- Separates two springs in the lower end of a pipette and guides the thin piston stalk between them.
- Datum: a step in the surrounding cone, on the axis. The cone's bore is 7.1 mm above the step and 4.6 mm below it, narrowing slightly downwards.
- Upper spring: 6 mm outside, 0.5 mm wire. It stands 1.5 mm above the datum and pushes down with 3 to 5 N.
- Lower spring: 3 mm outside, 0.3 mm wire. It ends 4.5 mm below the datum and pushes up with 1.6 N.
- The stalk is 2 mm across and slides 11.75 mm. At its lowest it begins to thicken 5.75 mm above the datum.
- It drops in from above and must come out for cleaning.
- Steam at 121 °C for 20 minutes; sample vapour.
- 50,000 a year.

The springs can hold this piece by themselves: 3 N down against 1.6 N up leaves at least 1.4 N on the step. So it needs no thread or snap, and it lifts out once the upper spring is gone.

A flange 6.8 mm across and 1.5 mm thick sits on the step. Below it a 4.3 mm spigot reaches down 4.5 mm to the lower spring and centres the bush, with 0.15 mm a side at the step. Above it a collar 3 mm high stands inside the upper spring, whose inside is 5 mm. It ends 4.5 mm over the step, clear of the thick part of the stalk.

The bore is 2.2 mm at the bottom and opens to 2.5 mm at the top. The stalk is guided at the lower end, and the draft lets the core out.

PVDF stands the steam and the vapour. A flat 0.6 mm deep on the flange keeps the gate mark away from the cone's wall.

CAD program (OpenSCAD, mm):

```openscad
// Bush. It stands upright with z = 0 at the spigot's lower end, so the brief's datum, the step, is at z = 4.5.
// BUSH_Z, BUSH_STEP and BUSH_TOP are heights over the lower end of the surrounding cone.

$fn = 96;

GATE_FLAT = 0.6;  // the depth of a flat that keeps a gate's vestige off the next piece
BUSH_Z = 86;
BUSH_STEP = 90.5;
BUSH_TOP = 92;
BUSH_R = 3.4;
BUSH_SPIGOT_R = 2.15;
BUSH_SPIGOT_H = 3;
STALK_R = 1;

eps = 0.01;

step = BUSH_STEP - BUSH_Z;
seat = BUSH_TOP - BUSH_Z;

module bush() {
    difference() {
        rotate_extrude()
            polygon([
                [STALK_R + 0.1, 0],
                [BUSH_SPIGOT_R - 0.1, 0],
                [BUSH_SPIGOT_R, step],
                [BUSH_R, step],
                [BUSH_R, seat],
                [BUSH_SPIGOT_R + 0.2, seat],
                [BUSH_SPIGOT_R + 0.1, seat + BUSH_SPIGOT_H],
                [STALK_R + 0.25, seat + BUSH_SPIGOT_H]
            ]);

        // the gate's flat
        translate([BUSH_R - GATE_FLAT, -BUSH_R, step - eps])
            cube([GATE_FLAT + eps, 2 * BUSH_R, seat - step + 2 * eps]);
    }
}

bush();
```
